Job: hold a ball bearing at the free end of a small belt pulley in a robot's wrist, so that the belt's pull does not bend the gearmotor's shaft.

All sizes are from the pulley's axis and from the plate under the drive; "behind" is away from the large pulley.

- Bearing: 6701, 12 x 18 x 4 mm, on the pulley's hub, which ends 24.5 mm above the plate.
- The pulley's flange reaches 20.1 mm.
- A post behind the pulley offers a flat top at 20.5 mm, which ends 19 mm behind the axis, with M3 threads 8.5 mm to each side and 14 behind.
- The belt puts up to 200 N on the bearing, toward the large pulley.
- A cover lies 25 mm above the plate, and its wall 12.5 mm ahead of the axis. Screw heads must stay under it too.
- Quantity: 20 a year.

Between the post's top at 20.5 mm and the cover at 25 there is room for a 4 mm plate and nothing on top of it. That is also the bearing's width, so the bearing seat goes straight through. The plate is milled from 6061-T6, with outline, seat and holes in one set-up.

The seat is 17.99 mm, a light press on the 18 mm ring, with a lead-in on the outer side. The underside clears the pulley's flange by 0.4 mm.

Round the bearing the wall is 2.5 mm at its thinnest, which ends the plate 11.5 mm ahead of the axis, inside the cover's wall. The belt's pull is carried back by the two sides of the ring, each about 2.6 by 4 mm: 200 / 20.8 = 10 MPa. From there the plate widens toward the post and its two screws.

The screw seats are sunk 1.8 mm, so low button heads end just below the plate's face. That leaves 2.2 mm of metal under them.

The part in OpenSCAD (millimetres):

```openscad
// Carriage cap. Carries the bearing that holds the small pulley's hub beyond the belt.

$fn = 96;

CARRIAGE_CAP_Z = [20.5, 24.5];
CARRIAGE_BACK = 19;
CARRIAGE_CAP_SCREWS = [for (x = [-8.5, 8.5]) [x, 14]];
CLEARANCE = 3.4;  // M3
COUNTERBORE = 6;
BEARING = [12, 18, 4];  // 6701: bore, outside diameter, width
TIGHT = 0.01;  // what a bearing's seat is under its ring: K7 in aluminium
eps = 0.01;

low = CARRIAGE_CAP_Z[0];
high = CARRIAGE_CAP_Z[1];

function unit(v) = v / norm(v);

// A convex outline through corners [x, y, radius].
module outline(corners) {
    n = len(corners);
    function at(i) = [corners[i % n][0], corners[i % n][1]];
    hull()
        for (i = [0 : n - 1]) {
            u = unit(at(i + n - 1) - at(i));
            v = unit(at(i + 1) - at(i));
            r = corners[i][2];
            translate(at(i) + (u + v) * r / abs(u[0] * v[1] - u[1] * v[0]))
                circle(r);
        }
}

// A hole down from z = 0, with a counterbore for the screw's head.
module counterbored(through, sink) {
    translate([0, 0, -through - eps])
        cylinder(d = CLEARANCE, h = through + 2 * eps);
    translate([0, 0, -sink])
        cylinder(d = COUNTERBORE, h = sink + eps);
}

// A fitting bore down from z = 0, with a lead-in.
module seat(d, depth, lead = 0.3) {
    rotate_extrude()
        polygon([
            [0, -depth - eps],
            [d / 2, -depth - eps],
            [d / 2, -lead],
            [d / 2 + lead + eps, eps],
            [0, eps]
        ]);
}

difference() {
    translate([0, 0, low])
        linear_extrude(high - low)
            outline([
                [-9, -11.5, 9],
                [9, -11.5, 9],
                [15.5, 13.5, 3],
                [11, CARRIAGE_BACK, 3],
                [-11, CARRIAGE_BACK, 3],
                [-15.5, 13.5, 3]
            ]);

    translate([0, 0, high])
        seat(BEARING[1] - TIGHT, high - low);

    for (p = CARRIAGE_CAP_SCREWS)
        translate([p[0], p[1], high])
            counterbored(high - low, 1.8);
}
```
